Behind a litter box's turning drum stands a housing that bears the drum's rear end and holds its drive. Datum: the drum's axis and its flat rear wall. The deck is 111 mm below the axis and ends 56 mm behind the wall. A 37 by 7 mm bearing on the drum's hub, 5.6 mm behind the wall, drops in from above, together with a key reaching 22.6 mm back; a buckle pivoting on a 4 mm pin at x = 30, z = 10 shuts over it. A motor plate is screwed on 35.4 mm back at (-86, -52), (-64, -80), (-8, -81) and (-8, -33). A 130.5 mm gear turns about the axis, 41.4 to 53.4 mm back, carried by a rear cover. A fan unit blows forward at (71, -62). Two Hall switches, 35.4 mm back at (-49.6, 15.6) and (49.6, 15.6), sense a magnet on the gear; each has one screw, 10 mm higher. The bearing brings 134 N down, the gear teeth 345 N. Dusty room; 60,000 a year.

The drum has to drop in from above, so the housing is stepped. Below the axis it reaches forward to 2.9 mm from the drum; above it, it stands back by 23.9 mm. The bearing lies in a half-round saddle of 37.1 mm. The wall in front has a half-round cut of 31.8 mm, which lets the hub through but stops the bearing's outer ring.

I mould it in ABS as a box open to the rear, with 2.5 mm walls, so gear, motor and fan all go in from one side. A round head of 80 mm radius clears the gear, and slanting sides spread to a 236 mm foot.

The plate's bosses are long and would bend under the tooth force, so two ribs tie each to the walls, the saddle or a neighbouring boss or rib. A slide forms the flat sole with two locating pegs, the bolt holes and the cable port. Channels inside keep the bolts' nuts from turning.

The part in build123d (millimetres):

```python
"""Upright."""

from functools import cache
from math import acos, atan2, cos, degrees, hypot, radians, sin, tan
from build123d import *

DRAFT = 0.6
SHUT_OFF = 3  # the lean of edges along which a mould's halves shut on each other
WALL = 2.5
PLAY = 0.3
SMALL_PILOT = 2.3
SMALL_BOSS = 6.2
LARGE_PILOT = 2.8
LARGE_BOSS = 7.4
M4_CLEAR = 4.5
PIN_SEAT = 3.94
BEARING_D = 37
BEARING_W = 7
BEARING_INNER_D = 28.8
AXIS_Z = 265
AIR_SLOTS = 5
AIR_PITCH = 5
AIR_SLOT_W = 3
AIR_SLOT_L = 22
BASE_H = 136
BASE_Z = 86
BASE_WALL = 2.8
DECK_Z = BASE_Z + BASE_H / 2
BOARD_T = 1.6
UPRIGHT_FRONT, UPRIGHT_STEP, UPRIGHT_REAR, HEAD_R, UPRIGHT_HALF = 215, 236, 266.3, 80, 118
UPRIGHT_FOOT = DECK_Z - AXIS_Z
UPRIGHT_BOLTS = [(s * x, y) for s in (-1, 1) for x, y in ((86, 234), (100, 255))]
NUT_FLATS, NUT_PLAY, NUT_RIB = 7, 0.1, 1.8  # ISO 10511 M4
UPRIGHT_PEGS, UPRIGHT_RIB_X = [(x, 244) for x in (-40, 80)], 44
CABLE_PORT = (48, 244, 22, 18)  # x, y, width and length
DECK_GATE, DECK_GATE_ROOM = (0, 232), 9  # the deck's gate scar lies under a hole in the upright's sole
COVER_SCREWS = [(s * x, z) for s in (-1, 1) for x, z in ((46, 55), (74, -13), (76, -99))]
COVER_SEAT = 263.5
SADDLE_Y = UPRIGHT_FRONT + WALL + 0.2
HUB_SEAT_END = SADDLE_Y + BEARING_W
MAGNET_R = 52
DUMP = 215
HALL_ANGLES = (DUMP / 2 - 180, 180 - DUMP / 2)
HALL_Y, HALL_W, HALL_SCREW_UP = 247.5, 11, 10
PLATE_Y = 247.5
PLATE_SCREWS = [(-86, -52), (-64, -80), (-8, -81), (-8, -33)]
PLATE_RIB_T, PLATE_RIB_Y = 1.4, 243
PLATE_RIB_ENDS = [[(-110, -52), (-86, -80)], [(-110, -80), (-64, -111)], [(-64, -80), (-8, -111)], [(-35, -1), (0, -20)]]  # two for each boss
ION_X = 71
ION_Z = -62
ION_Y = 226
ION_EARS = (-21, 21)
BUCKLE_PIVOT = (30, 10)
BUCKLE_SWING = 100
BUCKLE_DEPTH = 10.5
BUCKLE_STOP_L = 16
CATCH_X = -42
CATCH_Z = 8


def sind(angle):
    return sin(radians(angle))


def cosd(angle):
    return cos(radians(angle))


def tand(angle):
    return tan(radians(angle))


def at_angle(r, angle):
    """x and z of a point at r from the drum's axis."""
    return r * sind(angle), r * cosd(angle)


def across(y):
    """A sketch plane square to the drum's axis: it has x and z, and looks to the front."""
    return Plane.XZ.offset(-y)


def level(z):
    return Plane.XY.offset(z)


def cones(plane, spots, d, length, draft=DRAFT):
    """Bosses or core pins: d across at the plane, widening by the draft over their length (negative: behind the plane)."""
    way = plane.z_dir * (1 if length > 0 else -1)
    stands = [Plane(plane.from_local_coords((*spot, 0)), x_dir=plane.x_dir, z_dir=way) for spot in spots]
    if not draft:
        return [Solid.make_cylinder(d / 2, abs(length), stand) for stand in stands]
    return [Solid.make_cone(d / 2, d / 2 + abs(length) * tand(draft), abs(length), stand) for stand in stands]


def slab(x0, x1, y0, y1, z0, z1):
    return Solid.make_box(abs(x1 - x0), abs(y1 - y0), abs(z1 - z0), Plane((min(x0, x1), min(y0, y1), min(z0, z1))))


def nearest(sketch, *spots):
    """The corner of a sketch at each spot."""
    return [sketch.vertices().sort_by_distance((*spot, 0))[0] for spot in spots]


def turned(outline, axis=Axis.Y, rounds=()):
    """A body of revolution from corners (radius, place along the axis); rounds: pairs of a corner and the radius of its fillet."""
    with BuildPart() as body:
        with BuildSketch(Plane.XY if axis == Axis.Y else Plane.XZ) as section:
            Polygon(*outline, align=None)
            for corner, radius in rounds:
                fillet(nearest(section, corner), radius)
        revolve(axis=axis)
    return body.part


HALLS = [at_angle(MAGNET_R, a) for a in HALL_ANGLES]


def air_slots(y, length):
    """The grille through which the ion unit blows; those of upright and drum face each other when the drum is at home"""
    with BuildPart() as slots:
        with BuildSketch(across(y)):
            with Locations((ION_X, ION_Z)), GridLocations(AIR_PITCH, 0, AIR_SLOTS, 1):
                SlotOverall(AIR_SLOT_L, AIR_SLOT_W, rotation=90)
        extrude(amount=length)
    return slots.solids()


def upright_outline(inset):
    """A round head on two slanting sides."""
    slant = degrees(atan2(UPRIGHT_HALF, UPRIGHT_FOOT) - acos(HEAD_R / hypot(UPRIGHT_HALF, UPRIGHT_FOOT)))
    r, foot = HEAD_R - inset, UPRIGHT_FOOT + inset
    x, z = at_angle(r, slant)
    corner = x + (z - foot) / tand(slant)
    with BuildSketch() as outline:
        with BuildLine():
            ThreePointArc((-x, z), (0, r), (x, z))
            Polyline((x, z), (corner, foot), (-corner, foot), (-x, z))
        make_face()
    return outline.sketch


@cache
def upright_body(inset):
    """The upright's solid shape, stepped back above the axis so that the drum's hub can drop in."""
    with BuildPart() as body:
        with BuildSketch(across(UPRIGHT_REAR)):
            add(upright_outline(inset))
        extrude(amount=UPRIGHT_REAR - UPRIGHT_FRONT - inset, taper=DRAFT)
        if not inset:  # the sole is flat
            add(slab(-UPRIGHT_HALF + 1, UPRIGHT_HALF - 1, UPRIGHT_FRONT, UPRIGHT_REAR, UPRIGHT_FOOT, UPRIGHT_FOOT + 1))
        with BuildSketch(Plane.YZ) as step:
            face, front = UPRIGHT_STEP + inset, UPRIGHT_FRONT - 4
            Polygon((face, -inset), (face, 2 * HEAD_R), (front, 2 * HEAD_R), (front, -inset - (face - front) * tand(SHUT_OFF)), align=None)
            fillet(nearest(step, (UPRIGHT_STEP, 0)), WALL / 2 + inset)
        extrude(amount=UPRIGHT_HALF, both=True, mode=Mode.SUBTRACT)
    return body.part


SADDLE_R = BEARING_D / 2 + 0.05
BUCKLE_INNER = SADDLE_R + 0.1
HALL_SCREWS = [(x, z + HALL_SCREW_UP) for x, z in HALLS]
ION_SCREWS = [(ION_X, ION_Z + z) for z in ION_EARS]
NUT_Z = UPRIGHT_FOOT + WALL


def saddle_bore():
    """The half-round seat of the hub's bearing, loose so that the drum lifts out; it runs on as the hole for the coupling."""
    return cones(across(UPRIGHT_FRONT + WALL), [(0, 0)], 2 * SADDLE_R, UPRIGHT_FRONT - UPRIGHT_STEP - 1)[0]


def upright_room():
    """The upright's hollow round the saddle's wall, its corners rounded with half the wall."""
    r, root, floor = SADDLE_R + WALL + 0.2, WALL / 2, UPRIGHT_FRONT + WALL
    foot = (r + (UPRIGHT_STEP - UPRIGHT_FRONT) * tand(DRAFT), floor)
    saddle = [(0, UPRIGHT_FRONT), (r + 2 * WALL, UPRIGHT_FRONT), (r + 2 * WALL, floor), foot, (r, UPRIGHT_STEP + WALL), (0, UPRIGHT_STEP + WALL)]
    with BuildPart() as room:
        add(upright_body(WALL))
        front, sole = (room.faces().sort_by(axis)[0].edges() for axis in (Axis.Y, Axis.Z))
        arch = room.edges().filter_by(GeomType.CIRCLE).sort_by(Axis.Y)[0]
        fillet([*front, *sole.sort_by(Axis.Y)[1:-1], arch], root)
        add(turned(saddle, rounds=[(foot, root)]), mode=Mode.SUBTRACT)
    return room.part


def buckle_stop():
    """The middle of the rib on whose end the open buckle comes to rest."""
    x, z = -BUCKLE_PIVOT[0], BUCKLE_INNER + BUCKLE_DEPTH + 0.1 + BUCKLE_STOP_L / 2 - BUCKLE_PIVOT[1]
    return BUCKLE_PIVOT[0] + x * cosd(BUCKLE_SWING) + z * sind(BUCKLE_SWING), BUCKLE_PIVOT[1] - x * sind(BUCKLE_SWING) + z * cosd(BUCKLE_SWING)


def sole_holes():
    return [hole for spots, d in ((UPRIGHT_BOLTS, M4_CLEAR), ([DECK_GATE], DECK_GATE_ROOM)) for hole in cones(level(UPRIGHT_FOOT), spots, d, WALL + 0.6, 0)]


@cache
def make_upright():
    """Stands on the deck behind the drum, holds the drive and bears the hub.
    The origin is on the drum's axis; y runs to the rear, and the drum's rear wall lies at y = 212.1"""
    with BuildPart() as inside:
        add(cones(across(COVER_SEAT), COVER_SCREWS, SMALL_BOSS + 0.6, 50))
        add(cones(across(PLATE_Y), PLATE_SCREWS, LARGE_BOSS, 32))
        add(cones(across(HALL_Y), HALL_SCREWS, SMALL_BOSS, 12))
        with BuildSketch(across(HALL_Y + BOARD_T)):  # ribs that keep each Hall switch from turning on its screw
            with Locations(*[(x + s * (HALL_W / 2 + PLAY + 0.6), z + 2) for x, z in HALLS for s in (-1, 1)]):
                Rectangle(1.2, 8)
        extrude(amount=13, taper=-DRAFT)
        add(cones(across(ION_Y), ION_SCREWS, SMALL_BOSS, 10))
        for boss, ends in zip(PLATE_SCREWS, PLATE_RIB_ENDS):  # ribs that lead the gears' force from each boss into the walls
            for end in ends:
                with BuildSketch(across(PLATE_RIB_Y)):
                    SlotArc(Edge.make_line(boss, end), PLATE_RIB_T)
                extrude(amount=PLATE_RIB_Y - UPRIGHT_FRONT, taper=-0.5)
        for x, y in UPRIGHT_BOLTS:  # for each nut a channel that keeps it from turning, and a stop that sets it over its hole
            with BuildSketch(across(y + NUT_FLATS / 2)):
                with Locations(*[(x + s * ((NUT_FLATS + NUT_RIB) / 2 + NUT_PLAY), NUT_Z + 1) for s in (-1, 1)]):
                    Rectangle(NUT_RIB, 6)
            extrude(amount=y + NUT_FLATS / 2 - UPRIGHT_FRONT, taper=-0.5)
            with BuildSketch(across(y - NUT_FLATS / 2 / cosd(30) - NUT_PLAY)):
                with Locations((x, NUT_Z)):
                    Rectangle(1.2, 5)
            extrude(amount=y - UPRIGHT_FRONT, taper=-0.5)
        with BuildSketch(across(UPRIGHT_STEP - 12)):  # rib from the shoulder down to the sole
            with Locations((UPRIGHT_RIB_X, UPRIGHT_FOOT / 2)):
                Rectangle(1.5, -UPRIGHT_FOOT)
        extrude(amount=8, taper=-DRAFT)
        add(upright_body(WALL / 2), mode=Mode.INTERSECT)
    with BuildPart() as upright:
        add(upright_body(0))
        add(upright_room(), mode=Mode.SUBTRACT)
        add(inside.part)
        add(saddle_bore(), mode=Mode.SUBTRACT)
        add(cones(across(UPRIGHT_FRONT), [(0, 0)], BEARING_INNER_D + 3, -WALL, 0), mode=Mode.SUBTRACT)
        # the buckle's pivot, catch and stop
        add(cones(across(HUB_SEAT_END + 0.2), [BUCKLE_PIVOT], 9, HUB_SEAT_END - UPRIGHT_STEP - 0.5))
        add(cones(across(HUB_SEAT_END + 0.2), [BUCKLE_PIVOT], PIN_SEAT, -11, 0), mode=Mode.SUBTRACT)
        with BuildSketch(across(SADDLE_Y)):
            with Locations(Location(buckle_stop(), -BUCKLE_SWING)):
                Rectangle(2.2, BUCKLE_STOP_L)
            with Locations((CATCH_X + 1.3, (CATCH_Z + SADDLE_R) / 2)):
                Rectangle(2.6, SADDLE_R - CATCH_Z)
        extrude(amount=SADDLE_Y - UPRIGHT_STEP - 0.5, taper=-0.5)
        for x, z in COVER_SCREWS:  # long bosses are cored from both ends
            add(cones(across(COVER_SEAT), [(x, z)], SMALL_PILOT, 24, -0.5), mode=Mode.SUBTRACT)
            if z < 0:
                add(cones(across(COVER_SEAT - 26), [(x, z)], 3.4, 25), mode=Mode.SUBTRACT)
        add(cones(across(PLATE_Y), PLATE_SCREWS, LARGE_PILOT, 28, -0.5), mode=Mode.SUBTRACT)
        add(cones(across(HALL_Y), HALL_SCREWS, SMALL_PILOT, 9.5, -0.5), mode=Mode.SUBTRACT)
        add(cones(across(ION_Y), ION_SCREWS, SMALL_PILOT, 9, -0.5), mode=Mode.SUBTRACT)
        add([*sole_holes(), *air_slots(UPRIGHT_FRONT + WALL, WALL)], mode=Mode.SUBTRACT)
        add(cones(level(UPRIGHT_FOOT), UPRIGHT_PEGS, 4, -BASE_WALL, -2))
        with BuildSketch(level(UPRIGHT_FOOT)):
            with Locations(CABLE_PORT[:2]):
                RectangleRounded(*CABLE_PORT[2:], 4)
        extrude(amount=WALL + 0.6, mode=Mode.SUBTRACT)
    return upright.part


result = make_upright()
```
